Two long members, 100 a year, carry a vacuum pump skid on its floor anchors; this is one of them. Measured along the skid from the first anchor, M12 anchors stand at 0, 736.5 and 1,473 mm, all 311 mm from the skid's centre line, and two 130 mm wide cross plates, 100 mm above the floor, are centred at 931.5 and 1,384 mm and welded on top; end members 580 mm long are welded between the pair. The motor's cowl reaches 117 mm ahead of the first anchor and the pump's grease cups reach 1,567 mm, and both must stay within the frame. The worst load is 5 kN down at the first cross plate, with the member resting on packers at the anchors only, in a wet plant.

The load sits 195 mm from the middle anchor in a 736.5 mm span, so the bending moment is 5,000 x 195 x 541.5 / 736.5 = 717 N·m. A stock channel 100 x 40 x 6 in S235 has a section modulus of about 28,000 mm³, which gives 26 MPa. It is also exactly as high as the cross plates need.

The flanges point outward, so a spanner reaches the anchors from outside the skid. Three 14 mm holes go through the lower flange only, 21 mm from the channel's back. A 24 mm washer there clears the 6 mm web by 3 mm and stays on the flange.

At 1,727 mm long, the rail runs 127 mm past each outer anchor and covers both cowl and grease cups. It is sawn, drilled in a jig and painted after welding. The sawn ends get a 0.5 mm chamfer because hands meet them.

The part in CadQuery (millimetres):

```python
"""Side rail: x runs along it from the middle anchor, y outward from the channel's back, and z up from its underside."""

import cadquery as cq

EDGE = 0.5
SKID_L, SKID_W = 1727, 660
RAIL_H, RAIL_W, RAIL_T = 100, 40, 6  # stock channel, whose flanges do not taper
ANCHOR_SPAN_X, ANCHOR_SPAN_Y, ANCHOR_D = 1473, 622, 14

ANCHOR_HOLES = [(k * ANCHOR_SPAN_X / 2, (ANCHOR_SPAN_Y - SKID_W) / 2 + RAIL_W) for k in (-1, 0, 1)]


def sawn_channel(length):
    """The back lies on y = 0 and the flanges point to +y."""
    return (
        cq.Workplane("YZ")
        .workplane(offset=-length / 2)
        .polyline([(0, 0), (RAIL_W, 0), (RAIL_W, RAIL_T), (RAIL_T, RAIL_T), (RAIL_T, RAIL_H - RAIL_T),
                   (RAIL_W, RAIL_H - RAIL_T), (RAIL_W, RAIL_H), (0, RAIL_H)])
        .close()
        .extrude(length)
    )


rail = sawn_channel(SKID_L).faces("<X or >X").edges().chamfer(EDGE)
anchor_holes = cq.Workplane("XY").pushPoints(ANCHOR_HOLES).circle(ANCHOR_D / 2).extrude(RAIL_T)

result = rail.cut(anchor_holes)
```
